Behind the rack of a small indexing table, something must take the force with which the gear pushes the rack away. Datum: x along the rack from the gear's centre, y from the gear's axis toward the rack, z from the table's underside; mm.

- Rack: hardened steel, 26 wide and 22 high, centred on y = 73, z = 37, travelling 53. It always covers x = −36 to 36.
- Tooth force: 1.37 kN along the pitch line at y = 62, and 0.5 kN outward. The rod pushes on y = 73.
- Housing: flat wall at y = 98, flat deck at z = 60, both machined; the deck may be tapped from below.
- Room: x = −50 to 50, y from 66, z from 13.
- Grease comes down through the deck at x = 30, y = 94.
- 100 mm/s, about 2 million strokes a year. 300 pieces a year.

Steel slides here under grease millions of times, so the guide is a block of phosphor bronze, milled, with a slot open toward the gear.

Its length follows from a moment. Rod and tooth force lie 11 apart, which shifts the reaction on the rack's back by 11 / tan 20° = 30 from the middle. The block is 72 long, so the reaction stays 6 inside its end and the rack does not tip. Spread over the whole back, the pressure would be only 500 / (72 × 22) = 0.3 MPa; near the end it is higher.

The slot has 0.05 of play above, below and behind the rack. The front stops at y = 70 and leaves the teeth free. The block stands against wall and deck, and three M5 screws pass up through its back, which is 12 thick.

Grease enters from the deck, runs along the slot's roof, and spreads through a 1 mm groove along the rack's back.

CAD program (FreeCAD, mm):

```python
"""Rack guide. Its back lies at y = 0, on the chamber's wall, and its top at z = 0, on the deck."""

import FreeCAD as App
import Part
from FreeCAD import Vector
from math import radians, tan

COUNTERBORE = {5: (5.5, 9.5, 5.5), 6: (6.6, 11, 6.5)}  # clearance hole, counterbore, its depth
RACK_NIPPLE_AT = Vector(30, 94, 0)
CHAMBER_BACK = 98
DECK_Z = 60
GREASE_D = 4
ROD_Y, ROD_Z = 73, 37
RACK_W = 26
RACK_H = 22
GUIDE_L, GUIDE_FRONT, GUIDE_Z, GUIDE_PLAY = 72, 70, 21, 0.05
GUIDE_SCREWS = [Vector(x, 92, 0) for x in (-20, 0, 20)]
GUIDE_GROOVE_Z, GUIDE_GROOVE_R, GUIDE_GROOVE_DEPTH = 44.5, 3, 1  # spreads the grease along the rack's back


def blind_hole(d, depth, point=140):
    """A hole into -Z with its drill point."""
    bottom = Vector(0, 0, -depth)
    hole = Part.makeCylinder(d / 2, depth, bottom)
    tip = Part.makeCone(d / 2, 0, d / 2 * tan(radians(90 - point / 2)), bottom, Vector(0, 0, -1))
    return hole.fuse(tip)


def facing(point, normal):
    return App.Placement(point, App.Rotation(Vector(0, 0, 1), normal))


GUIDE_SLOT_Y = ROD_Y + RACK_W / 2 + GUIDE_PLAY - CHAMBER_BACK
GUIDE_INLET = RACK_NIPPLE_AT - Vector(0, CHAMBER_BACK, 0)
GUIDE_OUTLET = Vector(RACK_NIPPLE_AT.x, GUIDE_FRONT - CHAMBER_BACK, ROD_Z + RACK_H / 2 - DECK_Z)
GUIDE_GROOVE_END = Vector(RACK_NIPPLE_AT.x, GUIDE_SLOT_Y + GUIDE_GROOVE_DEPTH - GUIDE_GROOVE_R, GUIDE_GROOVE_Z - DECK_Z)

guide = Part.makeBox(GUIDE_L, CHAMBER_BACK - GUIDE_FRONT, DECK_Z - GUIDE_Z,
                     Vector(-GUIDE_L / 2, GUIDE_FRONT - CHAMBER_BACK, GUIDE_Z - DECK_Z))
guide = guide.cut(Part.makeBox(GUIDE_L, RACK_W, RACK_H + 2 * GUIDE_PLAY,
                               Vector(-GUIDE_L / 2, GUIDE_SLOT_Y - RACK_W, ROD_Z - DECK_Z - RACK_H / 2 - GUIDE_PLAY)))

for p in GUIDE_SCREWS:
    at = p + Vector(0, -CHAMBER_BACK, GUIDE_Z - DECK_Z)
    guide = guide.cut(Part.makeCylinder(COUNTERBORE[5][0] / 2, DECK_Z - GUIDE_Z, at))

inlet = blind_hole(GREASE_D, GREASE_D - GUIDE_OUTLET.z)
guide = guide.cut(inlet.translated(GUIDE_INLET))
outlet = blind_hole(GREASE_D - 1, GUIDE_INLET.y - GUIDE_OUTLET.y)
guide = guide.cut(outlet.transformed(facing(GUIDE_OUTLET, Vector(0, -1, 0)).toMatrix()))

along = Vector(1, 0, 0)
groove_start = Vector(-GUIDE_GROOVE_END.x, GUIDE_GROOVE_END.y, GUIDE_GROOVE_END.z)
groove = Part.makeCylinder(GUIDE_GROOVE_R, 2 * GUIDE_GROOVE_END.x, groove_start, along)
groove = groove.multiFuse([
    Part.makeSphere(GUIDE_GROOVE_R, groove_start, along, -90, 0, 360),
    Part.makeSphere(GUIDE_GROOVE_R, GUIDE_GROOVE_END, along, 0, 90, 360),
])
guide = guide.cut(groove)

result = guide.removeSplitter()
Part.show(result)
```
